Under the coupling of a model semi-trailer tractor, the two frame rails need a brace that keeps them from shifting lengthwise against each other. One side can push 65 N harder than the other when its tyres grip better.

Take the brace's centre at the rails' half height as datum; x across, y forward, z up. The rails are channels, open toward each other. Their webs are 55 mm apart, the flanges leave 13 mm of height, and the flange edges are 44 mm apart. Through each web come two M2.5 screws at y ±14, z 0.

The coupling plate's tail tips down to z 7.6 above the brace. Two lamp leads, 1.4 mm thick, run lengthwise at x ±21.5, z 0, and must stay undisturbed. Gravel and water get here. We build 200 trucks a year.

Screws 28 mm apart give the brace its grip on the rails, so it needs long feet. Each foot is 36 mm long, 12 mm high and 5 mm thick, and is tapped right through for the M2.5 screws.

The leads pass at half height just inside the feet, so the space between the feet has to stay open. I join them only by a 3 mm web at the top, from z 3 to 6. That leaves 1.6 mm under the coupling's tail.

The web narrows to 14 mm in the middle and has two slots, 5 mm wide. Pushed 65 N out of line, it bends in its own plane by 65 × 18 = 1,170 N mm at the slots' outer ends. Over about 93 mm³ that is 13 MPa. The strips beside the slots also bend on their own, which adds about 18 MPa, so the metal taken out isn't missed.

It is milled from 6061-T6 and anodised. Two 2.4 mm holes with shallow 5 mm counterbores, at x ±19.3, have no fitting assigned.

CAD program (FreeCAD, mm):

```python
"""Frame brace."""

import FreeCAD as App
import Part
from FreeCAD import Vector

RAIL_X = 30
RAIL_H = 18
RAIL_T = 2.5
WEB_X = RAIL_X - RAIL_T
MEMBER_H = RAIL_H - 2 * RAIL_T - 1
BRACE_SCREWS = (-14, 14)
X, Z = Vector(1, 0, 0), Vector(0, 0, 1)
SIDES = (-1, 1)


def both_sides(half):
    """The corners of a right half, and their mirror images."""
    return [*half, *((-x, y) for x, y in reversed(half))]


def slot(x0, x1, y, width, z, height):
    """A round-ended slot along x, between the centres of its ends."""
    r = width / 2
    a, b = Vector(x0, y - r, z), Vector(x1, y - r, z)
    c, d = Vector(x1, y + r, z), Vector(x0, y + r, z)
    runs = [
        Part.LineSegment(a, b),
        Part.Arc(b, Vector(x1 + r, y, z), c),
        Part.LineSegment(c, d),
        Part.Arc(d, Vector(x0 - r, y, z), a),
    ]
    return Part.Face(Part.Wire([run.toShape() for run in runs])).extrude(Z * height)


corners = both_sides([(15.5, -7), (22.5, -18), (WEB_X, -18), (WEB_X, 18), (22.5, 18), (15.5, 7)])
points = [Vector(x, y, -MEMBER_H / 2) for x, y in corners]
part = Part.Face(Part.makePolygon(points + points[:1])).extrude(Z * MEMBER_H)

# the upright edges where the web meets the flared ends
inner = [e for e in part.Edges
         if abs(abs(e.CenterOfMass.x) - 15.5) < 0.01 and abs(abs(e.CenterOfMass.y) - 7) < 0.01]
part = part.makeFillet(4, inner)

# the room below the web
part = part.cut(Part.makeBox(45, 38, MEMBER_H * 1.5 - 3, Vector(-22.5, -19, -MEMBER_H)))

cuts = [slot(5, 15.5, 0.5, 5, 0, MEMBER_H), slot(-15.5, -5, 0.5, 5, 0, MEMBER_H)]
for floor, d in ((0, 2.4), (MEMBER_H / 2 - 1, 5)):
    for s in SIDES:
        cuts.append(Part.makeCylinder(d / 2, MEMBER_H - floor, Vector(s * 19.3, -6.5, floor), Z))

# end threads, through both end walls
for y in BRACE_SCREWS:
    cuts.append(Part.makeCylinder(2.5 / 2, 2 * WEB_X + 2, Vector(-WEB_X - 1, y, 0), X))

for tool in cuts:
    part = part.cut(tool)

result = part.removeSplitter()
Part.show(result)
```
